This plate carries the right-hand bearings of a pasta machine's rollers and cutters. Datum: its inner face; y points rearward, z up from the table, in mm. Pressed bushes: 17 diameter at (56,113), 10 at (-11.5,119.5), (-27.5,119.5), (-55,119.5), (-71,119.5). Spigots of 6.95 place a bracket at (77.5,120), (8,127). M5 rods: (-41,128), (-84.5,112.5). Pressed 4.2 standoffs: (-41,115), (34,62). A 15 tube passes at (34,24), a 13.9 hub at (29.35,113), shifting 1.25 any way. The base, at z=8.8, has M4 screws at y=20 and 48, 8 outboard. Strip tabs, up to 4.05×1, at (y,z,angle): (59.1,131.7,52°) (80.6,102.3,20°) (26.3,132.5,128°) (-9,132.5,57°) (-29.5,132.5,123°) (-54,132.5,57°) (-72.2,132.5,145°) (-88.3,107.4,153°) (14,24,90°) (46.7,33.4,142°) (75.3,88.2,68°) (72.9,82.1,68°) (64.4,78.4,0°) (8.8,88.2,112°) (11.2,82.1,112°) (19.7,78.4,0°) (-10.9,107.1,125°) (-2.4,105.5,15°) (-54.4,107.1,125°) (-45.9,105.5,15°) (-28.1,107.1,55°) (-36.6,105.5,165°) (-71.6,107.1,55°) (-80.1,105.5,165°). Noodles fall from y=-80 to -5 and need 70 free below. The worst bearing takes 1,250 N. A cover will follow the outline. 50,000 a year; brushed clean.

The hole pattern is given; the outline and the section are mine. A head holds all the bearings, and one 56 mm wide leg stands behind y = 6, so nothing is in the noodles' way.

I draw the plate from 1.2 mm DC01 steel and chrome it. The 17 mm bush then presses on its seat with 1,250 / (17 × 1.2) = 61 MPa, which mild steel carries easily. A 6 mm rim turned outward stiffens the sheet and gives the cover a wall to nest in. Under the leg the rim runs out into a 44 mm long sole, reaching 14 mm from the datum, for the two base screws.

Holes are pierced after the draw, in one stroke, so that drawing cannot shift them. The bush seats and the 7 mm spigot holes are then reamed in a jig. The hub's hole is 17.5 mm, which leaves 8.75 − 6.95 − 1.25 = 0.55 mm at full shift. Every tab gets the same 4.2 × 1.5 mm slot.

The part in FreeCAD (millimetres):

```python
"""Right plate, lying on its inner face at Z = 0: X and Y are the machine's y and z, and Z points outward."""

from math import cos, radians, sin
import FreeCAD as App
import Part
from FreeCAD import Vector


def toward(start, length, heading):
    return start[0] + length * cos(radians(heading)), start[1] + length * sin(radians(heading))


PLATE_T, PLATE_R, RIM_H = 1.2, 1.2, 6
TOP_Z = 140.5
LEG_Y, LEG_W, LEG_R = 34, 56, 6
FOOT_H = 5
FOOT_PLATE_T = 3
BASE_T = 0.8
BASE_Z = FOOT_H + FOOT_PLATE_T + BASE_T
HEAD = [(88.5, 132, 6), (65, TOP_Z, 6), (-79.5, TOP_Z, 8), (-100, 100, 8)]
LEG = [(LEG_Y - LEG_W / 2, 86, 16), (LEG_Y - LEG_W / 2, BASE_Z, LEG_R), (LEG_Y + LEG_W / 2, BASE_Z, LEG_R),
       (LEG_Y + LEG_W / 2, 58, 20), (88.5, 84, 10)]
SOLE_W = 14
SOLE_L = 44
SCREW_IN = 8
BASE_SCREWS = [LEG_Y - 14, LEG_Y + 14]
STANDOFFS = [(-41, 115), (LEG_Y, 62)]
STANDOFF_D = 4.2
M4_HOLE = 4.5
M5_HOLE = 5.3
LARGE_BUSH = (14, 17)
SMALL_BUSH = (7, 10)
GEAR_MODULE, GEAR_TEETH = 1, 16
ROLL_D, DRIVE = 25, (56, 113)
MEAN_GAP = 1.65
ECCENTRIC = 1.25
SPINDLE, THROW_ANGLE = (DRIVE[0] - ROLL_D - MEAN_GAP, DRIVE[1]), 180
MOVING = toward(SPINDLE, ECCENTRIC, THROW_ANGLE)
HUB_HOLE = 17.5
BRACE_BORE = SMALL_BUSH[0]
CUTTER_ROOT = 12
CUTTER_Z = 119.5
WIDE_Y = -19.5
NARROW_Y = -63
CUTTER_SPACING = GEAR_MODULE * GEAR_TEETH
DRIVING = [(y + CUTTER_SPACING / 2, CUTTER_Z) for y in (WIDE_Y, NARROW_Y)]
DRIVEN = [(y - CUTTER_SPACING / 2, CUTTER_Z) for y in (WIDE_Y, NARROW_Y)]
RODS = [(77.5, 120), (8, 127), (-41, 128), (-84.5, 112.5)]
PORT = (LEG_Y, 24)
PORT_TUBE_D = 15
PORT_PLAY = 0.2
GUARD_Z = 138
TAB_SLOT = (4.2, 1.5)
# each strip: corner, legs (length, heading), tabs (leg, distance along it)
REAR_GUARD = ((64, GUARD_Z), [(13, 52), (23.5, -19), (26, -90), (10, -160)], [(0, 5), (3, 6)])
MIDDLE_GUARD = ((22, GUARD_Z), [(12.5, 128), (27.5, 180), (10, 237)], [(0, 5.5), (2, 6.5)])
CUTTER_GUARD = ((-33, GUARD_Z), [(10, 123), (17.5, 180), (10, 237)], [(0, 3.5), (2, 6.5)])
FRONT_GUARD = ((-80, GUARD_Z), [(12.5, 145), (31, 243), (9.5, 333)], [(0, 3), (2, 6.5)])
DEFLECTOR = ((14, 40), [(28, 90), (15, 45), (62, -38)], [(0, 12), (2, 28)])
COMB_T = 1
COMB_TOUCH = 215
COMB_L = 14.5
FINGER_PLAY = 0.15
COMB_REACH = CUTTER_ROOT / 2 + FINGER_PLAY
COMB_TIP = toward((0, 0), COMB_REACH + COMB_T / 2, COMB_TOUCH)
COMB = (toward(COMB_TIP, COMB_L, COMB_TOUCH + 90), [(COMB_L, COMB_TOUCH + 90), (9.5, COMB_TOUCH + 160)], [(0, 10.5), (1, 6.5)])
SCRAPER_T, SCRAPER_TOUCH, SCRAPER_L, SCRAPER_SLOPE, SCRAPER_SET = 0.3, 264, 24, -22, 0.9  # its edge is drawn SCRAPER_SET into the roller
SCRAPER_TIP = toward(toward((0, 0), ROLL_D / 2 - SCRAPER_SET, SCRAPER_TOUCH), SCRAPER_T / 2, SCRAPER_SLOPE - 90)
SCRAPER = (toward(SCRAPER_TIP, SCRAPER_L, SCRAPER_SLOPE), [(SCRAPER_L, SCRAPER_SLOPE), (15, -112), (10, -180)],
           [(1, 4.5), (1, 11), (2, 7)])  # no tab holds the leaf, which bends over its whole length


def corners(strip):
    """The middle line of a folded strip."""
    corner, legs, _ = strip
    length, heading = legs[0]
    points = [toward(corner, -length, heading)]
    for leg in legs:
        points.append(toward(points[-1], *leg))
    return points


def tabs(strip, axis=(0, 0), way=1):
    """Where the end tabs of a strip lie; way -1 turns the strip end for end."""
    _, legs, places = strip
    points = corners(strip)
    spots = [(toward(points[leg], along, legs[leg][1]), legs[leg][1]) for leg, along in places]
    return [App.Placement(Vector(axis[0] + way * y, axis[1] + z, 0), App.Rotation(Vector(0, 0, 1), way * heading))
            for (y, z), heading in spots]


def pan(outline, rim, thickness, radius):
    """A drawn pan, open at the rim; the outline gives each corner and its radius."""
    points = [Vector(y, z, 0) for y, z, _ in outline]
    form = Part.Face(Part.makePolygon(points + points[:1])).extrude(Vector(0, 0, rim))
    for y, z, corner_radius in outline:
        middle = Vector(y, z, rim / 2)
        edge = min(form.Edges, key=lambda e: e.CenterOfMass.distanceToPoint(middle))
        form = form.makeFillet(corner_radius, [edge])
    floor = min(form.Faces, key=lambda f: f.CenterOfMass.z)
    form = form.makeFillet(radius + thickness, floor.Edges)
    mouth = max(form.Faces, key=lambda f: f.CenterOfMass.z)
    return form.makeThickness([mouth], -thickness, 1e-4)


def slot(length, width, height):
    """A round-ended slot along X, centred on the origin."""
    x, r = (length - width) / 2, width / 2
    outline = Part.Wire([
        Part.LineSegment(Vector(-x, -r, 0), Vector(x, -r, 0)).toShape(),
        Part.Arc(Vector(x, -r, 0), Vector(x + r, 0, 0), Vector(x, r, 0)).toShape(),
        Part.LineSegment(Vector(x, r, 0), Vector(-x, r, 0)).toShape(),
        Part.Arc(Vector(-x, r, 0), Vector(-x - r, 0, 0), Vector(-x, -r, 0)).toShape(),
    ])
    return Part.Face(outline).extrude(Vector(0, 0, height))


def plate_seats():
    """(y, z) and diameter of the reamed holes."""
    seats = [(DRIVE, LARGE_BUSH[1]), *[(at, SMALL_BUSH[1]) for at in DRIVEN]]
    return seats + [(at, SMALL_BUSH[1]) for at in DRIVING] + [(at, BRACE_BORE) for at in RODS[:2]]


def plate_holes():
    """The same for the holes that stay as pierced."""
    holes = [(PORT, PORT_TUBE_D + PORT_PLAY), *[(at, STANDOFF_D) for at in STANDOFFS], *[(at, M5_HOLE) for at in RODS[2:]]]
    return holes + [(SPINDLE, HUB_HOLE)]


def plate_slots():
    fixed = [(strip,) for strip in (REAR_GUARD, MIDDLE_GUARD, CUTTER_GUARD, FRONT_GUARD, DEFLECTOR)]
    strippers = [(SCRAPER, DRIVE), (SCRAPER, MOVING, -1), *[(COMB, at) for at in DRIVING], *[(COMB, at, -1) for at in DRIVEN]]
    return [tab for strip in fixed + strippers for tab in tabs(*strip)]


plate = pan(HEAD + LEG, RIM_H, PLATE_T, PLATE_R)

sole = Part.makeBox(SOLE_L, PLATE_T, SOLE_W - RIM_H, Vector(LEG_Y - SOLE_L / 2, BASE_Z, RIM_H))
plate = plate.fuse(sole).removeSplitter()
for y in BASE_SCREWS:
    plate = plate.cut(Part.makeCylinder(M4_HOLE / 2, PLATE_T, Vector(y, BASE_Z, SCREW_IN), Vector(0, 1, 0)))

for (y, z), diameter in plate_seats() + plate_holes():
    plate = plate.cut(Part.makeCylinder(diameter / 2, PLATE_T, Vector(y, z, 0)))

for placement in plate_slots():
    tab_slot = slot(*TAB_SLOT, PLATE_T)
    tab_slot.Placement = placement
    plate = plate.cut(tab_slot)

result = plate
Part.show(result)
```
